- The running surface of a drive wheel on a driverless factory vehicle.
- Rim: aluminium, a plain cylinder 138 mm in diameter and 50 mm wide.
- The wheel's axle runs 80 mm above the floor.
- Beside the rim 11 mm are free toward the wheel's arm and 3 mm toward the edge of a cover.
- Load: 390 N steadily, 1,000 N for moments. Drive torque 23 Nm, at most 60 Nm, both ways.
- Speed: 150 rpm, with turns on the spot.
- Dry, smooth indoor floors; the wheel needs a friction of about 0.5.
- 200 a year.

Grip on a smooth floor calls for rubber, and the rim and axle height leave a ring 11 mm thick. It is cast in polyurethane rubber directly onto the rim in a two-part mould, so no separate tyre has to be fitted or kept from creeping.

The bond needs no grooves or keys. Even 60 Nm, at a radius of 69 mm over π x 138 x 50 mm², is a shear of only 0.04 MPa.

The tread is as wide as the rim. From its middle, 160 mm in diameter, it falls by 0.5 mm in radius to each side. That is about one degree of draft, so each half of the mould comes away from the middle. The outer edges have 4 mm radii, which leaves no sharp lip to scrub when the vehicle turns on the spot.

CAD program (build123d, mm):

```python
"""Wheel tread."""

from build123d import *

WHEEL_D = 160
WHEEL_W = 50
RIM_D = 138


def outline(points):
    with BuildSketch() as shape:
        with BuildLine():
            Polyline(*points, close=True)
        make_face()
    return shape.sketch if shape.face().normal_at().Z > 0 else Sketch([-shape.face()])


with BuildPart() as tread:
    with BuildSketch(Plane.XZ) as section:
        r = WHEEL_D / 2
        add(outline([(RIM_D / 2, 0), (r - 0.5, 0), (r, WHEEL_W / 2), (r - 0.5, WHEEL_W), (RIM_D / 2, WHEEL_W)]))
        fillet(section.vertices().group_by(Axis.X)[1], 4)
    revolve(axis=Axis.Z)

result = tread.part
```
